Design the fixed toothed wheel round which a robot's column pulls itself, at 11.25:1, with a 16-tooth HTD 3M pulley and a 6 mm wide belt. Taking the main axis and the underside of the slewing bearing as zero, the base's seat lies at -3 mm from 45 to 62 mm radius, the bearing's fixed ring is 120 mm across and 15 mm high with eight M5 screws at 52.5 mm radius, the belt's middle runs at +5.5 mm, and a 5 x 3 mm magnet for the zero sensor sits at 77 mm radius with its top at +10 mm. The motor's 0.65 N m on a 7.64 mm pitch radius pulls the belt with 85 N, the belt, 211 teeth long, lies slack round the wheel until the column is lowered on and is then led over the pulley through a window in the base's floor, a tension roller comes within 93.6 mm of the axis, and spills and ethanol reach it; 150 a year.

A ratio of 11.25 to a 16-tooth pulley needs 180 teeth, which makes the wheel 171.1 mm across the tips. It is turned from 6061 aluminium, then the grooves are milled and the part is anodised.

A 3 mm web reaches in under the bearing, so the bearing's own eight screws clamp the wheel and it needs no others. The belt's torque is 85 N × 85.9 mm = 7.3 N m, or about 17 N at each screw. A 120.2 mm bore fits round the bearing ring and centres the teeth.

The toothed face is 7 mm wide for the 6 mm belt. Below it a flange stands 2 mm beyond the tips, more than the belt's 1.18 mm back, and carries the belt where it lies in the grooves. It can't hold a loose one: the belt is 633 mm long, 93 mm more than the wheel's 540 mm, and would drop past the flange. So the belt is pressed into the grooves, and the spare length is gathered into a loop over the base's window and taped together there; the tape comes off through the window once the column is on. The upper side has no flange, so the belt drops on from above. The magnet is glued into a 5.2 mm seat, 2 mm deep.

The part in build123d (millimetres):

```python
"""Base wheel."""

import math
from build123d import *

PITCH = 3
CORD = 0.38
GROOVE_W = 1.9
GROOVE_H = 1.3
FLANK = 10
TOOTH_R = 0.3
FACE = 7
GROOVES = {"HTD": (GROOVE_W, GROOVE_H, TOOTH_R), "GT3": (1.7, 1.14, 0.25)}
BASE_DRIVE = (16, 180, 211)
BASE_HOME_R = 77
MAGNET_SEAT = 5.2
SLEW_D = 120
CUT = Mode.SUBTRACT
FACING = {"+Z": Rot(0, 0, 0), "-Z": Rot(180, 0, 0), "+X": Rot(0, 90, 0), "-X": Rot(0, -90, 0), "+Y": Rot(-90, 0, 0), "-Y": Rot(90, 0, 0)}


def polar(r, *angles):
    return [(r * math.cos(math.radians(a)), r * math.sin(math.radians(a))) for a in angles]


def tip_r(teeth):
    return teeth * PITCH / math.tau - CORD


def at(points, height, way="+Z"):
    """Places that face one way; points are (x, y), (y, z) or (x, z) across it."""
    return [Pos({"Z": (u, v, height), "X": (height, u, v), "Y": (u, height, v)}[way[1]]) * FACING[way] for u, v in points]


SLEW_OUTER, SLEW_INNER = (polar(r, *[22.5 + 45 * k for k in range(8)]) for r in (52.5, 32.5))


def posts(points, d, start, end, axis="Z", mode=Mode.ADD):
    with Locations(*at(points, (start + end) / 2, "+" + axis)):
        Cylinder(d / 2, abs(end - start), mode=mode)


def holes(points, d, start, end, axis="Z"):
    posts(points, d, start, end, axis, CUT)


def link(r1, r2, length):
    """The outline round a circle at the origin and one further along x."""
    turn = math.degrees(math.acos((r1 - r2) / length))
    near = polar(r1, turn, 180, -turn)
    far = [(x + length, y) for x, y in polar(r2, -turn, 0, turn)]
    return Face(Wire([Edge.make_three_point_arc(*near), Edge.make_line(near[2], far[0]), Edge.make_three_point_arc(*far), Edge.make_line(far[2], near[0])]))


def turned(section):
    """Revolves (r, z) points about z."""
    revolve(Face(Wire.make_polygon([(r, 0, z) for r, z in section])), Axis.Z)


def belt_groove(teeth, profile):
    """A wheel's rim with one groove: round root, flared flanks, rounded tips."""
    width, depth, tip = GROOVES[profile]
    r = width / 2
    with BuildSketch() as rim:
        Circle(tip_r(teeth))
        add(Pos(tip_r(teeth) - depth + r, 0) * link(r, r + 2 * math.sin(math.radians(FLANK)), 2), mode=CUT)
        fillet(rim.vertices().group_by(Axis.X)[-1], tip)
    return rim.sketch


def belt_grooves(teeth, z, profile="HTD"):
    r, turn = tip_r(teeth), Rot(0, 0, 360 / teeth)
    *groove, rim = belt_groove(teeth, profile).edges().sort_by(SortBy.LENGTH)
    start, end = rim.vertices().sort_by(Axis.Y)
    land = Edge.make_three_point_arc(end.center(), polar(r, 180 / teeth)[0], (turn * start).center())
    outline = Wire([Rot(0, 0, 360 * k / teeth) * edge for k in range(teeth) for edge in (*groove, land)])
    with Locations((0, 0, z)):
        add(Solid.extrude(Face(Wire.make_circle(r + 1), [outline]), (0, 0, FACE)), mode=CUT)


BASE_WHEEL = [(45, -3), (tip_r(BASE_DRIVE[1]) + 2, -3), (tip_r(BASE_DRIVE[1]) + 2, 2), (tip_r(BASE_DRIVE[1]), 2), (tip_r(BASE_DRIVE[1]), 2 + FACE), (SLEW_D / 2 + 0.1, 2 + FACE), (SLEW_D / 2 + 0.1, 0), (45, 0)]

with BuildPart() as wheel:
    turned(BASE_WHEEL)
    belt_grooves(BASE_DRIVE[1], 2)
    holes(SLEW_OUTER, 5.5, -3, 0)
    holes([(BASE_HOME_R, 0)], MAGNET_SEAT, FACE, 2 + FACE)

result = wheel.part
```
